- Purpose: the fixed journal on which a bracket's support disc turns, at the back of a robot joint. It also stops the disc from coming off.
- Zero is the case's rear face; heights run outward along the axis, in mm.
- A fixed nylon post stands 3.6 high. It is 5.0 across at its foot and tapers by 0.5 degrees a side. A 2 × 6 thread-forming screw with a 3.8 head enters its end.
- The disc is glass-filled nylon with an 8.1 bore, and reaches from 0.1 to 3.5.
- The bracket's hole round the axis is 12 across.
- 50 N sideways; slow swings through 300 degrees; dust, no lubrication.
- 10,000 a year.

The disc is glass-filled nylon and runs dry, so the journal wants a slippery plastic. I choose acetal, moulded in one piece with its retaining flange.

The journal is 8.0 across, for 0.1 of play in the disc. Its bore follows the post's taper with 0.01 of clearance, so it sits snugly without being pressed.

The journal is 3.5 long on a 3.6 post. The flange therefore seats on the post's end before the journal touches the case, and the screw clamps the bush without pinching the disc, which keeps 0.2 of end float.

The flange is 10.6 across: it overlaps the disc's bore by 1.25 a side and still passes the bracket's 12 mm hole. At 1.2 thick it leaves 4.8 mm of the screw for the post and the case under it. The mould parts under the flange, and the gate sits on its rim, away from the running surface.

The model, in CadQuery:

```python
"""Idler bush. The flange's inner face lies on z = 0, and the journal points to -Z."""

import math
import cadquery as cq

CORE_DRAFT = 0.5
SCREW_CLEAR = 2.2
DISC_T = 2.2
IDLER_GAP = 1.3
IDLER_POST_D = 5
BUSH_D, BUSH_FLANGE_D, BUSH_FLANGE_T = 8, 10.6, 1.2
BUSH_FIT = 0.01


def slope(angle):
    return math.tan(math.radians(angle))


end = -(DISC_T + IDLER_GAP)
mouth, floor = ((IDLER_POST_D + BUSH_FIT) / 2 - rise * slope(CORE_DRAFT) for rise in (0.3, -end))
bush = (
    cq.Workplane("XZ")
    .polyline([
        (SCREW_CLEAR / 2, 0), (floor, 0), (mouth, end + 0.3), (mouth + 0.3, end), (BUSH_D / 2 - 0.3, end),
        (BUSH_D / 2, end + 0.3), (BUSH_D / 2, 0), (BUSH_FLANGE_D / 2, 0), (BUSH_FLANGE_D / 2 - 0.03, BUSH_FLANGE_T - 0.3),
        (BUSH_FLANGE_D / 2 - 0.3, BUSH_FLANGE_T), (SCREW_CLEAR / 2, BUSH_FLANGE_T),
    ])
    .close()
    .revolve(360, (0, 0, 0), (0, 1, 0))
)

result = bush
```
